At each end of a router's cross axis, something soft must stop the carriage before metal meets metal. The carriage runs on two 20 mm shafts between walls 406 mm apart, in ball bushes 80 long whose end faces are rings from 27.2 to 30.7 mm across; 300 mm of travel must remain. A stalled drive presses with 680 N, shared by the two shafts. There is room for 34 mm of diameter round each shaft, the air is dusty and the shafts are oiled. Four per machine make 3,200 a year.

The travel leaves (406 - 80 - 300)/2 = 13 mm at each end. A ring 12.5 long on the shaft uses nearly all of it, for softness.

Polyurethane stands oil and wear, and it comes as tube, so each ring is simply cut off. The bore is 19.5 on a 20 mm shaft: the ring grips by itself and needs no screw or glue. An outside of 34 fills the room and covers the bush's whole end face.

Each ring takes 340 N on a contact area of about 160 mm², or 2 N/mm². A hard grade, 95 Shore A, carries that with little squeeze.

The model, in CadQuery:

```python
"""X buffer."""

import cadquery as cq

Y_BUSH_L = 80
SPAN = 406  # between the uprights
X_TRAVEL = 301
X_SHAFT_D = 20
X_BUSH_L = Y_BUSH_L
BUFFER_D, BUFFER_GRIP = 34, 0.5
X_BUFFER_L = (SPAN - X_BUSH_L - X_TRAVEL) / 2
outside = BUFFER_D
inside = X_SHAFT_D - BUFFER_GRIP
length = X_BUFFER_L

result = (
    cq.Workplane("XY")
    .circle(outside / 2)
    .circle(inside / 2)
    .extrude(length)
)
```
